Inside a toy robot's torso a rocker swings both arms. This crank joins it to one arm; 400,000 a year, one design for both shoulders.

Datum: t outward along the shoulder's axis from the torso's outer face; "down" is square to it.

- Torso: ABS, split through the axis, with 7.2 mm bearings at t = -1.8 to 0 and t = -11.5 to -10.5.
- Rocker: a 4 mm acetal ball at t = -8, 14 mm down, swings the crank 17 degrees each way with about 1 N.
- Stops: ribs in the torso, 7.2 mm ahead of and behind the axis at 8 mm down, must halt the crank at 20 degrees.
- Arm: its split hub spans t = 0.3 to 4.4 with a 7.2 mm bore, and squeezes a rubber ring, 7 mm inside and 1.5 mm thick, at t = 2.35. The arm slips round when a child turns it with 100 mN m, and must not come off.
- No lubrication in service.

Acetal suits a dry crank that runs in ABS bearings. The rocker's ball is acetal too, and that pair wears faster and can squeak when dry. Under about 1 N the fork can stand the wear; if the first robots squeak, the rocker is to be moulded in an acetal with PTFE or silicone in it. The crank is to stay in plain acetal, since the rubber ring must grip its neck. It is injection moulded.

The shaft is 7 mm across and runs through both bearings, with 0.2 mm of play. A 10 mm flange just inside the torso's wall keeps the crank in, and an 11.4 mm flange beyond the hub keeps the arm on. Between them the plain neck carries the rubber ring, which is stretched over the outer flange.

The fork is 3 mm thick and 8.4 mm wide. That width brings its sides onto the ribs at 20 degrees. A slot of 4.2 mm takes the ball. When a child turns the arm, 100 N mm bends the fork's solid root: 100/(3 x 8.4²/6) = 3 MPa, which is slight.

The mould opens along the fork, and one slide cores the shaft to a wall of 1.8 mm at its inner end and 1.5 mm at its outer end, so that it doesn't sink out of round. The fork is symmetric, so one piece fits both shoulders.

The model, in FreeCAD:

```python
"""Shoulder crank. Y is the shoulder's axis and the fork points along X. One flange runs inside the torso, and the arm's split hub closes round the neck behind the other."""

import math
import FreeCAD as App
import Part
from FreeCAD import Vector

WALL = 1.8
RIB = 1.0
RIB_DRAFT = 1.0
PLAY = 0.2  # on the diameter of running fits
JOURNAL_D, FLANGE_D, FLANGE = 7, 10, 1.4
SHOULDER_LEVER, SHOULDER_LEVER_T, SHOULDER_RIB_T = 14, -8, -11
LEVER, SHOULDER_FORK_WIDE, BALL_D = 3, 8.4, 4
POD_HUB_T = 4.4
POD_FLANGE_D = 11.4
POD_FLANGE = 1.7


def tan(degrees):
    return math.tan(math.radians(degrees))


def outline(thick, wide, x, inset=0.0):
    """The closed rectangle across the lever at x, moved in by inset."""
    y, z = thick / 2 - inset, wide / 2 - inset
    corners = [(-y, -z), (y, -z), (y, z), (-y, z), (-y, -z)]
    return Part.makePolygon([Vector(x, SHOULDER_LEVER_T + a, b) for a, b in corners])


def prism(thick, wide, x0, x1, draft, true_at):
    """An outline raised from x0 to x1. It narrows along X by draft, and has its size at true_at."""
    return Part.makeLoft([outline(thick, wide, x, (x - true_at) * tan(draft)) for x in (x0, x1)], True, True)


def rod(y0, y1, d):
    return Part.makeCylinder(d / 2, y1 - y0, Vector(0, y0, 0), Vector(0, 1, 0))


def shoulder_core(reach=POD_HUB_T + 4):
    start, r = SHOULDER_RIB_T - RIB, (JOURNAL_D - 3.6) / 2
    height = reach - start
    return Part.makeCone(r, r + height * tan(RIB_DRAFT), height, Vector(0, start, 0), Vector(0, 1, 0))


length, slot = SHOULDER_LEVER + 3.5, BALL_D + PLAY

part = rod(SHOULDER_RIB_T - RIB, POD_HUB_T + 1, JOURNAL_D)
for t, d, thick in ((-WALL - PLAY - FLANGE, FLANGE_D, FLANGE), (POD_HUB_T + PLAY, POD_FLANGE_D, POD_FLANGE)):
    part = part.fuse(rod(t, t + thick, d))
part = part.fuse(prism(LEVER, SHOULDER_FORK_WIDE, 0, length, RIB_DRAFT, 0)).removeSplitter()
part = part.cut(prism(2 * LEVER, slot, SHOULDER_LEVER - 3.5, length + 1, -RIB_DRAFT, SHOULDER_LEVER))
part = part.cut(shoulder_core())

result = part.removeSplitter()
Part.show(result)
```
